The sheet-steel cover of an outdoor light tower is made in two halves, each 1.52 mm thick, which meet along its flat top with a gap of 0.5 mm. This part bridges the seam from below, between the cover's end and the mast opening. It stays with one half for good; the other half comes off for service and has two 7.5 mm holes for M6 screws, 110 and 225 mm from the cover's end and 15 mm from the seam. An end frame's flange fills the first 28 mm under the top, and the mast opening starts at 399 mm. Only the screws load it. We need 600 a year.

Loose nuts would be hard to hold under the closed cover, so the strip has to bring its own threads. It is a flat piece of DC01 steel, 1.52 mm like the cover, laser cut and spot welded under the fixed half. That half and the strip are then powder coated together, with the two nut holes masked, and M6 clinch nuts are pressed into 8.7 mm holes.

It is 60 mm wide and centred on the seam. One 30 mm side gives the spot welds room. The other has the screws in its middle, 15 mm from the edge, which leaves 9.5 mm beside each 11 mm nut. A length of 358 mm, from 32 to 390 mm, clears the end frame's flange by 4 mm and the mast opening by 9 mm.

The model, in FreeCAD:

```python
"""Short seam strip, as it lies in the cover: x = 0 is the middle of the cover's length, its end is at x = -730, and the seam runs along y = 15. The underside is at z = 0."""

import FreeCAD as App
import Part
from FreeCAD import Vector

THIN = 1.52
CLINCH = {5: (6.4, 8.7, 2), 6: (8.7, 11, 4), 8: (10.5, 12.7, 5.5)}  # hole, body, height
SEAM_Y = 15
SEAM_X = ((-620, -505), (-40, 255, 550))
STRIP_X, STRIP_W = ((-698, -340), (-200, 698)), 60

i = 0

start, end = STRIP_X[i]

strip = Part.makeBox(end - start, STRIP_W, THIN, Vector(start, SEAM_Y - STRIP_W / 2, 0))
corners = [e for e in strip.Edges if e.BoundBox.ZLength > THIN / 2]
strip = strip.makeFillet(3, corners)

holes = [Part.makeCylinder(CLINCH[6][0] / 2, THIN + 2, Vector(x, 0, -1)) for x in SEAM_X[i]]
result = strip.cut(holes)

Part.show(result)
```
